Behind the loose front cover of an outdoor car charger, a lid must close the 400 V space to IP54, from -30 to 50 °C. Taking the wall, bottom edge and middle line as datum, the base's sealing wall runs 148.3 mm each side and from 16 to 453 mm up; its edge is 142 mm out, sweeping back at 26° to 85 mm at the foot. Nine screw bosses end 3.5 mm ahead of that edge: 155.8 mm each side at 42, 230 and 436 mm up, on the right at 333, beside the charging socket, and centrally at 8 and 461. The lid carries a foam gasket 6 mm wide and 5 mm thick, and a button 30 mm up with a 4.4 mm stem, 1.7 mm stroke and flange back 108.5 mm out, which works a lamp and switch board behind the lid. A return spring, 8.2 mm across and 10 mm long as fitted, pushes the button out, and a 6 mm clip on the stem keeps it in the lid. The board is screwed on 5 mm behind the lid, 16 mm to either side of the button, with its lamps 6 mm to either side. It squeezes the rim of a clear silicone membrane, 21 mm across, which seals the stem's and the lamps' holes. The cover's back, 167 mm out, may be knocked with 20 J; its snap arms, 18.3 mm wide, pass 83 mm each side, up to 10.2 mm high. Yearly need: 20,000.

The lid has to press evenly on a long gasket with few screws, so stiffness shapes it. It is moulded in flame-rated polycarbonate, since it encloses live parts and must survive frost.

The 2.5 mm plate rests on the nine bosses. That fixes the gasket at 3.5 mm, a squeeze of 1.5 / 5 = 30%, however hard the screws are driven. A low rib inside the gasket's path locates it for bonding.

Most of the plate is raised 13 mm as a pan. This stiffens it and brings its face within 6 mm of the cover, to back the cover in a knock. The pan starts 55 mm up, too high to help the lower edge, where the outer screws are 156 mm to either side of the middle one. A 14 mm high rib stiffens that edge instead.

A ring round the button ends 106.8 mm out and stops its flange after 1.7 mm. Inside it, a tower guides the stem and seats its spring, and two 3 mm holes pass the lamps' light. Notches at the foot clear the snap arms.

CAD program (build123d, mm):

```python
"""Inner lid, drawn with X to the right, Y up and Z out from the wall."""

from contextlib import contextmanager
from functools import cache
from math import radians, tan
from build123d import *

WIDTH = 330
DEPTH = 170
WALL, DRAFT, RIB_DRAFT = 3, 1, 0.6
SWEEP, SWEEP_ANGLE, KNEE, KNEE_R, ANKLE_R = 57, 26, 187, 120, 90  # the front sweeps back toward the foot
TUB_R = 28
NOTCH_X = 83
NOTCH_W = 24
NOTCH_D = 10
SEAL_HALF = 148.3
SEAL_LOW = 15
SEAL_HIGH = 453
SEAL_R = 13
LID_AT, LID_T, LID_HALF, LID_LOW, LID_HIGH, LID_PAN = 24.5, 2.5, 160.8, 4, 466, 13
GASKET_W, GASKET_T = 6, 5
LID_SCREW_X, STAY_Y = 155.8, 333  # a screw beside the socket keeps the wall on its gasket when the plug is pulled
LID_SCREWS = [(x, y) for x in (-LID_SCREW_X, LID_SCREW_X) for y in (42, 230, 436)] + [(LID_SCREW_X, STAY_Y), (0, 461), (0, 8)]
CLEAR = 3.9
SMALL_PILOT = 2.4
BUTTON_Y, BUTTON_D, BUTTON_STROKE, STEM_D = 30, 26, 1.7, 4.4
LOW_FRONT = DEPTH - SWEEP
LOW_LID = LOW_FRONT - LID_AT
MEMBRANE_D = 21
MEMBRANE_GAP = 5
LAMP_X = 6
KEYPAD_HOLES = [(-16, 0), (16, 0)]
SPRING = (0.6, 8.2, 10)
BUTTON_SEAT = LOW_FRONT - WALL + 0.5 - SPRING[2]  # where the front button's spring stands on the lid
CUT, KEEP, MIDDLE = Mode.SUBTRACT, Mode.INTERSECT, [(0, 0)]


@contextmanager
def pad(start, end, draft=DRAFT, mode=Mode.ADD, on=Location()):
    """A sketch at Z = start, extruded to Z = end and narrowing by its draft."""
    with BuildSketch(mode=Mode.PRIVATE) as outline:
        yield outline
    body = extrude(outline.sketch, abs(end - start), dir=(0, 0, 1), taper=draft, mode=Mode.PRIVATE)
    add(on * Pos(0, 0, start) * (body if end > start else body.mirror(Plane.XY)), mode=mode)


def span(x0, x1, y0, y1, r=0, mode=Mode.ADD):
    """A rectangle between limits, with corners of radius r."""
    with Locations(((x0 + x1) / 2, (y0 + y1) / 2)):
        return RectangleRounded(x1 - x0, y1 - y0, r, mode=mode) if r else Rectangle(x1 - x0, y1 - y0, mode=mode)


def rounds(places, d, start, end, draft=RIB_DRAFT, mode=Mode.ADD, on=Location()):
    """Round bosses."""
    with pad(start, end, draft, mode, on), Locations(*places):
        Circle(d / 2)


def holes(places, d, start, end, draft=0, on=Location()):
    rounds(places, d, start, end, draft, CUT, on)


@cache
def behind(depth):
    """All that lies more than depth behind the swept front face."""
    knee = KNEE + depth * tan(radians(SWEEP_ANGLE / 2))
    ankle = knee - SWEEP / tan(radians(SWEEP_ANGLE))
    high, low = DEPTH - depth, LOW_FRONT - depth
    with BuildPart() as room:
        with BuildSketch(Plane.YZ) as side:
            Polygon((-80, -80), (560, -80), (560, high), (knee, high), (ankle, low), (-80, low), align=None)
            fillet(side.vertices().sort_by_distance((knee, high))[0], KNEE_R - depth)
            fillet(side.vertices().sort_by_distance((ankle, low))[0], ANKLE_R + depth)
        extrude(amount=WIDTH, both=True)
    return room.part


def seal_line(grow, low=SEAL_LOW + 1, mode=Mode.ADD):
    span(-SEAL_HALF - grow, SEAL_HALF + grow, low - grow, SEAL_HIGH + grow, SEAL_R + grow, mode)


@cache
def make_inner_lid():
    def pan(inset):
        with BuildPart() as body:
            with pad(60, DEPTH, 2):
                span(inset - 144, 144 - inset, 54 + inset, 449 - inset, 16 - inset)
            add(behind(LID_AT - LID_T - LID_PAN + inset), mode=KEEP)
        return body.part

    with BuildPart() as fence:  # the gasket is laid round this rib
        with pad(0, DEPTH, 0):
            seal_line(-GASKET_W / 2 - 0.1)
            seal_line(-GASKET_W / 2 - 1.6, mode=CUT)
            span(-26, 40, 0, BUTTON_Y, mode=CUT)
        add(behind(LID_AT - 1), mode=KEEP)
        add(behind(LID_AT + GASKET_T / 2), mode=CUT)
    face, button = LOW_LID + LID_T, Pos(0, BUTTON_Y)
    with BuildPart() as lid:
        with pad(0, DEPTH, 0):
            span(-LID_HALF, LID_HALF, LID_LOW, LID_HIGH, TUB_R)
            with GridLocations(2 * NOTCH_X, 0, 2, 1):
                RectangleRounded(NOTCH_W, 2 * NOTCH_D + 3, 2, mode=CUT)
        add(behind(LID_AT - LID_T), mode=KEEP)
        add(pan(0))
        add([behind(LID_AT), pan(LID_T)], mode=CUT)
        add(fence.part)
        holes(LID_SCREWS, CLEAR + 0.5, 0, DEPTH)
        stop, guide = LOW_FRONT - WALL - 1.5 - BUTTON_STROKE, BUTTON_SEAT
        with pad(face, face + 14, RIB_DRAFT):  # this rib keeps the lid's lower edge on its gasket between the screws
            span(-SEAL_HALF, SEAL_HALF, SEAL_LOW + 5, SEAL_LOW + 7)
        rounds(MIDDLE, BUTTON_D + 3, face, stop, on=button)
        holes(MIDDLE, BUTTON_D - 0.5, stop, face, RIB_DRAFT, button)
        rounds(MIDDLE, 8.8, face, guide, on=button)
        holes(MIDDLE, STEM_D + 0.5, guide, LOW_LID, RIB_DRAFT, button)
        holes(MIDDLE, 6.5, LOW_LID, LOW_LID + 3.4, DRAFT, button)  # room for the button's clip
        holes([(-LAMP_X, 0), (LAMP_X, 0)], 3, face, LOW_LID, on=button)
        with pad(LOW_LID, LOW_LID - 2.5, on=button), PolarLocations(MEMBRANE_D / 2 + 1, 4, 45):  # these centre the membrane
            Rectangle(1.8, 4)
        rounds(KEYPAD_HOLES, 6.5, face, face + 5, on=button)
        rounds(KEYPAD_HOLES, 6.5, LOW_LID, LOW_LID - MEMBRANE_GAP, on=button)
        holes(KEYPAD_HOLES, SMALL_PILOT, LOW_LID - MEMBRANE_GAP, face + 3.2, 0.5, button)
    return lid.part


result = make_inner_lid()
```
